- The middle shaft of a two-stage car reducer: it takes torque from a pressed-on wheel and drives the output wheel.
- Peak 1,240 N m at low speed, up to 5,520 rpm, driving and braking.
- Datum: gear-case joint z = 0; mm.
- Input wheel: z -37 to -7, bore with an involute spline of 40 teeth, module 1, 25°, 38.2 mm across its tooth tips, without a chamfer. Its right-hand gear teeth bring 8.6 kN of thrust. It must sit without play.
- Output wheel: 69 teeth, module 3, 12.5° left-hand, profile shift -0.3, z -2 to 42, centres 135.2; ratio 3.63.
- Two taper bearings, bore 35, 18.25 wide: z -55.25 to -37, and 47 to 65.25. The first one's inner ring presses on the wheel. They should see little net thrust.
- Splash oil near 100 °C; starts from -40 °C.
- 150,000 a year.

The second mesh carries the most: 1,240/0.0292 = 42 kN at the teeth. I cut the pinion on the shaft and make both of 20MnCr5, forged, hobbed and case-hardened, with ground journals.

- **Pinion:** 19 teeth give the ratio. A profile shift of +0.3 thickens their roots. They are 50 mm wide, 3 mm beyond the wheel at each end. The root stress is an estimated 870 MPa without shock, the weak place of the gear, and still to be tested.
- **Thrust:** the right-hand helix gives 42.4 x tan 12.5° = 9.4 kN against the wheel's 8.6, so a net 0.8 kN is left for the bearings.
- **Wheel seat:** the spline is 19 mm long and tight. It ends 0.5 mm inside the wheel, so the bearing clamps the wheel itself against a 49 mm collar. The 1 mm fillet at the collar's foot reaches 38 mm across, and the wheel's bore has 38.2 mm between its teeth, so the wheel seats on the collar's face. On a 37 mm neck the fillet would reach 39 mm and stop the wheel 0.09 mm short.
- **Neck:** 36 mm across, to keep that fillet inside the wheel's bore. It is 0.75 mm under the spline's roots, so a shaper cutter can run out. The spline can't be hobbed: at its end a 50 mm hob would reach 16 mm on at the collar's rim, and the collar is 10.5 mm away. Torsion there is about 141 MPa, 9% more than at 37 mm.
- **Bore:** 16 mm right through saves 190 g and costs the neck under 4% of its torsional stiffness.

The model, in build123d:

```python
"""Countershaft."""

import math
from functools import cache
from build123d import *

def polar(radius, angle, about=(0, 0)):
    return about[0] + radius * math.cos(math.radians(angle)), about[1] + radius * math.sin(math.radians(angle))


AXIS = (0, 0)
JOURNAL_FIT = 0.015
CHAMFER = 0.8
RELIEF = 0.3
SECOND_MODULE = 3
SECOND_HELIX = 12.5
COUNTER_PINION_TEETH = 19
SECOND_SHIFT = 0.3
FIRST_MESH_Z, FIRST_FACE = -22, 30
SECOND_MESH_Z, SECOND_FACE = 20, 44
PINION_OVERHANG = 3
BACKLASH = 0.08  # off each gear of a pair; the flanks stay as hobbed and hardened
COUNTER_PINION = (SECOND_MODULE, COUNTER_PINION_TEETH, SECOND_HELIX, SECOND_MESH_Z, SECOND_FACE + 2 * PINION_OVERHANG, SECOND_SHIFT)
COUNTER_SPLINE = (1, 40, 0, FIRST_MESH_Z - 5, 19, 0)
SPLINE_PRESSURE = 25
COUNTER_BORE = 16
COUNTER_BEARING, COUNTER_NEAR_Z, COUNTER_FAR_Z = (35, 72, 18.25), 47, -55.25
SEAT_Z = 75


def outline(corners):
    """A face through corners (x, y), or (x, y, radius) where they are rounded."""
    points, runs, edges = [Vector(c[0], c[1]) for c in corners], [], []
    for k, (corner, point) in enumerate(zip(corners, points)):
        radius = corner[2] if len(corner) > 2 else 0
        if not radius:
            runs.append([point])
            continue
        back, on = (points[k - 1] - point).normalized(), (points[(k + 1) % len(points)] - point).normalized()
        half = math.acos(back.dot(on)) / 2
        reach, rise = radius / math.tan(half), radius / math.sin(half) - radius
        runs.append([point + back * reach, point + (back + on).normalized() * rise, point + on * reach])
    for run, following in zip(runs, runs[1:] + runs[:1]):
        if len(run) == 3:
            edges.append(Edge.make_three_point_arc(*run))
        edges.append(Edge.make_line(run[-1], following[0]))
    return Face(Wire(edges))


def disc(radius, at=AXIS):
    return Face(Wire.make_circle(radius, Plane(origin=(*at, 0))))


def region(faces, less=()):
    with BuildSketch() as sketch:
        add(list(faces))
        if less:
            add(list(less), mode=Mode.SUBTRACT)
    return sketch.faces()


def prism(face, foot, tip, draft=0, edge=0, true_at=None):
    """A face drawn from level foot to level tip. It narrows toward the tip by draft, where its edge may be rounded,
    and has the face's size at the tip, or at level true_at."""
    way = Vector(0, 0, math.copysign(1, tip - foot))
    solid = Solid.extrude(face.translate((0, 0, foot)), (0, 0, tip - foot))
    if draft:
        sides = solid.faces().filter_by(Plane.XY, reverse=True)
        solid = solid.draft(sides, Plane((0, 0, tip if true_at is None else true_at), z_dir=way), draft)
    if edge:
        solid = solid.fillet(edge, solid.faces().filter_by(Plane.XY).sort_by(Axis((0, 0, 0), way))[-1].edges())
    return solid


def listed(*items):
    return [one for item in items for one in (item if isinstance(item, list) else [item])]


def pocket(faces, mouth, floor, draft=0, edge=0, on=Plane.XY):
    """Pockets that have the faces' size at their mouth."""
    return [prism(face, mouth, floor, draft, edge, true_at=mouth).move(on.location) for face in listed(faces)]


def holes(places, diameter, mouth, floor, on=Plane.XY):
    return pocket([disc(diameter / 2, place) for place in places], mouth, floor, on=on)


def turned(profile, at=AXIS):
    """Corners (radius, z) or (radius, z, fillet), revolved about an axis along z."""
    section = Plane(origin=(*at, 0), x_dir=(1, 0, 0), z_dir=(0, -1, 0)) * outline(profile)
    return Solid.revolve(section, 360, Axis((*at, 0), (0, 0, 1)))


def join(*features):
    add(listed(*features))


def cut(*features):
    add(listed(*features), mode=Mode.SUBTRACT)


def shaft_profile(start, steps, stock=0):
    """Corners of a shaft through steps (diameter, to level, kind). Edges are chamfered but for the teeth's, corners rounded,
    and a ground step, on which the stock lies, ends in a relief at its shoulder."""
    radii, levels, profile = [0, *(step[0] / 2 for step in steps), 0], [start, *(step[1] for step in steps)], []
    for k, (diameter, _, kind) in enumerate(steps):
        radius, ends, way = diameter / 2, [], math.copysign(1, levels[-1] - start)
        skin = radius + (stock if kind == "ground" else 0)
        for level, neighbour, inward in ((levels[k], radii[k], way), (levels[k + 1], radii[k + 2], -way)):
            if kind == "teeth":
                ends.append([(radius, level)])
            elif neighbour < radius:
                ends.append([(radius - CHAMFER, level), (skin, level + inward * (CHAMFER + skin - radius))])
            elif kind == "ground":
                floor = radius - RELIEF
                ends.append([(floor, level, 1), (floor, level + inward * 1.4), (skin, level + inward * (1.4 + 4 * (skin - floor)))])
            else:
                ends.append([(radius, level, 1)])
        profile += ends[0] + ends[1][::-1]
    return profile


def solid_of(profile):
    """A profile's body, closed to the axis at both ends."""
    return turned([(0, profile[0][1]), *profile, (0, profile[-1][1])])


def toothed(teeth, flank, root_r=None):
    """The outline of a gear with a tooth on +x; flank lists (radius, half of the tooth's angle) from root to tip.
    The gaps are rounded down to root_r."""
    edges = []
    for k in range(teeth):
        middle = 360 * k / teeth
        rise, fall = ([Vector(*polar(r, middle + side * a)) for r, a in flank] for side in (-1, 1))
        following = polar(flank[0][0], middle + 360 / teeth - flank[0][1])
        edges += [Edge.make_spline(rise), Edge.make_three_point_arc(rise[-1], polar(flank[-1][0], middle), fall[-1]),
                  Edge.make_spline(fall[::-1]),
                  Edge.make_three_point_arc(fall[0], polar(root_r or flank[0][0], middle + 180 / teeth), following)]
    return Face(Wire(edges))


def pitch_radius(module, teeth, helix):
    return module * teeth / 2 / math.cos(math.radians(helix))


def tooth_step(gear, height):
    """The step of a shaft under a gear, at that many modules above the middle of its teeth."""
    module, teeth, helix, middle_z, width, shift = gear
    return 2 * (pitch_radius(module, teeth, helix) + (height + shift) * module), middle_z + width / 2, "teeth"


def involute(gear, foot, pressure_angle=20, backlash=BACKLASH):
    """A flank, from foot modules above the middle of the tooth to its tip."""
    module, teeth, helix, _, _, shift = gear
    pitch_r, slope = pitch_radius(module, teeth, helix), math.tan(math.radians(pressure_angle))
    pressure, flank = math.atan(slope / math.cos(math.radians(helix))), []
    at_base = (math.pi / 2 + 2 * shift * slope) / teeth - backlash / 2 / pitch_r + math.tan(pressure) - pressure
    for height in (foot, -0.7, -0.35, 0.1, 0.55, 1):
        radius = tooth_step(gear, height)[0] / 2
        roll = math.acos(min(1, pitch_r * math.cos(pressure) / radius))
        flank.append((radius, math.degrees(at_base - math.tan(roll) + roll)))
    return flank


def helical(gear):
    """Teeth with round roots, and one on +x at the middle of the width; a positive helix is right-handed."""
    module, teeth, helix, middle_z, width, _ = gear
    twist = math.degrees(width * math.tan(math.radians(helix)) / pitch_radius(module, teeth, helix))
    section = toothed(teeth, involute(gear, -1), tooth_step(gear, -1.25)[0] / 2)
    face = section.rotate(Axis.Z, -twist / 2).translate((0, 0, middle_z - width / 2))
    return Solid.extrude_linear_with_rotation(face, (0, 0, middle_z - width / 2), (0, 0, width), twist)


def countershaft_steps(tooth_height):
    """The spline ends just inside the wheel, so that the far bearing's cone clamps the wheel against the collar."""
    journal_d, (*_, spline_z, spline_length, _) = COUNTER_BEARING[0] + JOURNAL_FIT, COUNTER_SPLINE
    return [
        (journal_d, spline_z - spline_length / 2, "ground"), tooth_step(COUNTER_SPLINE, 1),
        (36, FIRST_MESH_Z + FIRST_FACE / 2, "turned"),  # its fillet at the collar stays inside the wheel's bore
        (49, SECOND_MESH_Z - COUNTER_PINION[4] / 2, "turned"),
        tooth_step(COUNTER_PINION, tooth_height),
        (44, COUNTER_NEAR_Z, "turned"), (journal_d, COUNTER_NEAR_Z + COUNTER_BEARING[2], "ground"),
    ]


@cache
def make_countershaft():
    _, teeth, _, spline_z, length, _ = COUNTER_SPLINE
    spline = toothed(teeth, involute(COUNTER_SPLINE, -1.25, SPLINE_PRESSURE, 0))
    with BuildPart() as shaft:
        join(solid_of(shaft_profile(COUNTER_FAR_Z, countershaft_steps(-1.3))))
        cut(pocket(region([disc(25)], [spline]), spline_z - length / 2 - 1, spline_z + length / 2 + 1))
        join(helical(COUNTER_PINION))
        cut(holes([AXIS], COUNTER_BORE, COUNTER_FAR_Z, SEAT_Z))
    return shaft.part


result = make_countershaft()
```
